A sealed camera head tilts between two fixed stub shafts. Each turns in a bush in the head's aluminium shell.

Datum: the shell's outer face, mm.
- Shell bore: 34, 50 deep, opening to 35.5 over its first 2 mm.
- Stub: 24.94 diameter. It carries two O-rings, 26 across before they enter, 8 and 18 inside the face; they seal against the bush.
- The stub's collar, at least 42 across, faces the shell 6 outside the face.
- No water may pass between bush and shell at 3 MPa.
- Loads: the sea pushes the stub inward with 1,470 N. The head's weight puts 200 N across it, and on one side a gear, 84 inside the face, adds up to 600 N.
- Motion: ±100° at 10°/s, wet with sea water, never greased in service.
- Quantity: 24 a year.

Slow, wet and unlubricated running points to a plastic that hardly swells. I choose acetal, turned with bore and outside in one chucking so that they run true.

The outside is 34.09 mm, a press of 0.09. The bore closes by about as much, so I turn it to 25.12 and expect 25.03: about 0.09 mm of play on the stub.

A 42 mm flange, 5.9 mm thick, fills the gap to the collar all but 0.1 mm and takes the sea's push: 1,470 N / 825 mm² = 1.8 MPa under the collar. Against the shell it bears only outside the 35.5 mm opening, on 396 mm², and there the sea's push on the bush itself is added. Over the whole 34 mm bore that makes 3 MPa × 908 mm² = 2,724 N, or 6.9 MPa. Both are easy for acetal. The gear tips the stub: 600 N × 59 mm gives 6 × 35,400 / (25 × 50²) = 3.4 MPa at the bore's end, and the direct load adds 0.6.

An O-ring of 2 mm cord seals against the shell. Its groove has a 31 mm floor, which squeezes the ring to 1.5 mm, and it lies 10 mm in, well past the shell's opening. The bush's own mouth opens to 26.7 mm, so the stub's O-rings enter without being cut.

CAD program (CadQuery, mm):

```python
"""Trunnion bush. z runs outward along the tilt axis; the shell's outer face lies at z = 244."""

import cadquery as cq

PIVOT_IN = 194
PIVOT_FACE = 244
BUSH_D = 34
THRUST_D = 42
JOURNAL_D = 25
BUSH_FLANGE_T, BUSH_SEAL_X, BUSH_GROOVE_D, BUSH_GROOVE_W = 5.9, 234, 31, 2.8
BUSH_PRESS, BUSH_BORE = 0.09, JOURNAL_D + 0.12  # the bore closes by about the press


def section(*points):
    """Half of a turned piece's section, as (diameter, z)."""
    return cq.Workplane("XZ").polyline([(d / 2, z) for d, z in points]).close()


def groove(floor, start, width):
    return section((floor, start), (floor + 10, start), (floor + 10, start + width), (floor, start + width))


def make_trunnion_bush():
    outside, flange = BUSH_D + BUSH_PRESS, PIVOT_FACE + BUSH_FLANGE_T
    bush = section(
        (BUSH_BORE, PIVOT_IN),
        (outside - 1.6, PIVOT_IN),
        (outside, PIVOT_IN + 2),
        (outside, PIVOT_FACE),
        (THRUST_D, PIVOT_FACE),
        (THRUST_D, flange),
        (BUSH_BORE + 1.6, flange),
        (BUSH_BORE, flange - 2),
    ).revolve(360, (0, 0, 0), (0, 1, 0))
    seal_groove = groove(BUSH_GROOVE_D, BUSH_SEAL_X - BUSH_GROOVE_W / 2, BUSH_GROOVE_W).revolve(360, (0, 0, 0), (0, 1, 0))
    return bush.cut(seal_groove)


result = make_trunnion_bush()
```
